Fine dust on a guide rail must not enter the block that runs along it, and the block's grease must stay in. This part does both at one end. Positions are (sideways from the rail's centre, above the bed), in mm.

- Rail: head 23 wide, top at 18, upper edges chamfered 1.2; flanks from (±11.5, 15.7) to (±7.2, 9.2). Four ball grooves of 2.08 radius, centred at (±9, 19.48) and (±12.07, 13.96). Six holes for M6 bolts, 60 apart, open into its top with counterbores 11 wide and 9 deep.
- Backing: a steel plate 0.91 thick, 2 clear of the rail's head, bonded in and lying on the cap.
- The cap's face is 46.3 wide and reaches up to 31.4. Two pips on it, 2 wide and 0.8 high at (±10, 25), centre the plate by its 2.1 holes.
- Screw heads 5.7 wide at (±19, 22.5) and a nipple's hexagon, 8 across flats, at (0, 26) must bear on steel.
- Speed up to 1.5 m/s. Both ends together may drag by no more than 10 N.
- Oil mist; 200,000 a year.

Oil and grease point to nitrile rubber. It is pressed and cured directly onto the steel plate, which holds its shape while it cures. Pins in the mould must fill the plate's two 2.1 mm holes, or rubber would plug them and the plate would not lie flat over the cap's pips.

The base is 2 mm thick, and a sloped lip stands out another 2 mm, away from the block, so that it meets dirt first. The opening starts 0.8 mm clear of the rail at the back and tapers to a squeeze of 0.25 mm at the lip. Only the last 0.5 mm is a straight land, which keeps the rubbing strip narrow and the drag low. The drag is still to be measured.

The lip follows the rail's whole outline above 10 mm, grooves included; a plain outline would leave four open channels for dust.

The lip cannot seal across an open bolt hole: the counterbore is 11 mm long and the whole seal only 4 mm, so dust in the hole gets past beneath it. Once the rail is bolted down, every counterbore must be closed with a pressed-in cap, flush with the rail's top. The 6 mm high bolt head leaves 3 mm of depth for it.

Notches 7 mm wide, open to the sides, expose the plate under the screw heads. A 9.5 mm hole does the same for the nipple, whose hexagon is 9.2 mm across its corners. Clamping force therefore never passes through rubber.

The part in CadQuery (millimetres):

```python
"""End seal."""

from math import cos, radians, sin
import cadquery as cq

RAIL_W = 23
RAIL_H = 18
FOOT_H, FOOT_CHAMFER = 6.4, 1
WAIST_W, WAIST_Z, WAIST_R = 14.4, 9.2, 1
HEAD_Z, HEAD_CHAMFER = 15.7, 1.2
BALL_D = 4
GROOVE_R = 0.52 * BALL_D
UPPER_ROW, UPPER_CONTACT = (9, 19.4), 90
LOWER_ROW, LOWER_CONTACT = (12, 14), -30
SCREW_Y, SCREW_Z = 19, 22.5
CAP_R = 1.5
CORNER_R = 0.6
PORT_Z = 26
NIPPLE_SEAT_D = 9.5  # a nipple's hexagon, 8 across flats, bears on the seal plate
SHEET_T = 0.91
SEAL_T, SEAL_W, SEAL_TOP, SEAL_BOTTOM = 2, 46.2, 31.3, 10
LIP_L, LIP_ROOT, LIP_TIP = 2, 2.6, 0.8
NOTCH_W = 7
LIP_SQUEEZE, LIP_LAND, LIP_RELIEF = 0.25, 0.5, 0.8
PLATE_RIM, PLATE_GAP = 0.9, 2  # rubber round the plate; plate to the rail

ROWS = [(UPPER_ROW, UPPER_CONTACT), (LOWER_ROW, LOWER_CONTACT)]
RAIL_GROOVES = [
    (
        hand * (y + (GROOVE_R - BALL_D / 2) * cos(radians(contact))),
        z + (GROOVE_R - BALL_D / 2) * sin(radians(contact)),
    )
    for hand in (1, -1)
    for (y, z), contact in ROWS
]


def symmetric(*half):
    """A section from the corners of its right half; a third number rounds that corner."""
    corners = [*half, *[(-y, *rest) for y, *rest in reversed(half)]]
    points = [corner[:2] for corner in corners]
    section = cq.Sketch().polygon([*points, points[0]])
    for y, z, radius in (corner for corner in corners if len(corner) == 3):
        nearest = cq.selectors.NearestToPointSelector((y, z, 0))
        section = section.reset().vertices(nearest).fillet(radius)
    return section.reset()


def rail_outline():
    """The rail's section without its raceways."""
    side = RAIL_W / 2
    return symmetric(
        (side - FOOT_CHAMFER, 0), (side, FOOT_CHAMFER), (side, FOOT_H),
        (WAIST_W / 2, WAIST_Z, WAIST_R), (side, HEAD_Z),
        (side, RAIL_H - HEAD_CHAMFER), (side - HEAD_CHAMFER, RAIL_H))


def rail_section():
    return rail_outline().push(RAIL_GROOVES).circle(GROOVE_R, mode="s").reset().clean()


def rail_opening(gap):
    outline = rail_section().wires().val()
    return cq.Sketch().face(outline.offset2D(gap, "intersection")[0]).clean()


def head_outline(gap, bottom):
    """The rail's head grown by gap, its flanks carried down to bottom."""
    slope = cq.Vector(RAIL_W / 2 - WAIST_W / 2, HEAD_Z - WAIST_Z).normalized()
    side, top = RAIL_W / 2 + gap, RAIL_H + gap
    foot = WAIST_W / 2 + (gap + (bottom - WAIST_Z) * slope.x) / slope.y
    return symmetric((foot, bottom), (side, bottom + (side - foot) * slope.y / slope.x, gap), (side, top, gap + HEAD_CHAMFER))


def seal_outline(inset=0):
    side, radius = SEAL_W / 2 - inset, CAP_R - inset
    return symmetric((side, SEAL_BOTTOM + inset, radius), (side, SEAL_TOP - inset, radius))


def plate_outline():
    opening_corners = cq.selectors.BoxSelector(
        (-SCREW_Y, SEAL_BOTTOM, -1), (SCREW_Y, SEAL_BOTTOM + 2 * PLATE_RIM, 1))
    return (
        seal_outline(PLATE_RIM)
        .face(head_outline(PLATE_GAP, SEAL_BOTTOM), mode="s")
        .vertices(opening_corners)
        .fillet(CORNER_R)
        .reset()
    )


def seal_throat():
    """The seal's opening: clear of the rail at the back, tight on it at the lip."""
    land_z = SEAL_T + LIP_L - LIP_LAND
    back, tip = rail_opening(LIP_RELIEF), rail_opening(-LIP_SQUEEZE)
    land = cq.Workplane(origin=(0, 0, land_z)).placeSketch(tip).extrude(LIP_LAND)
    return (
        cq.Workplane()
        .placeSketch(back, tip.moved(cq.Location((0, 0, land_z))))
        .loft(ruled=True)
        .union(land)
    )


# Sloped wiper lip
lip = (
    cq.Workplane(origin=(0, 0, SEAL_T))
    .placeSketch(
        head_outline(LIP_ROOT, SEAL_BOTTOM),
        head_outline(LIP_TIP, SEAL_BOTTOM).moved(cq.Location((0, 0, LIP_L))),
    )
    .loft(ruled=True)
)

plate = cq.Workplane().placeSketch(plate_outline()).extrude(SHEET_T)

seal = (
    cq.Workplane()
    .placeSketch(seal_outline())
    .extrude(SEAL_T)
    .union(lip)
    .cut(seal_throat())
    .cut(plate)
    # Notches let the screws' heads bear on the plate
    .copyWorkplane(cq.Workplane(origin=(0, SCREW_Z, SHEET_T)))
    .rarray(SEAL_W, 1, 2, 1)
    .slot2D(SEAL_W - 2 * SCREW_Y + NOTCH_W, NOTCH_W)
    .cutBlind(SEAL_T - SHEET_T)
    .copyWorkplane(cq.Workplane(origin=(0, PORT_Z, SEAL_T)))
    .hole(NIPPLE_SEAT_D, SEAL_T - SHEET_T)
)

result = seal
```
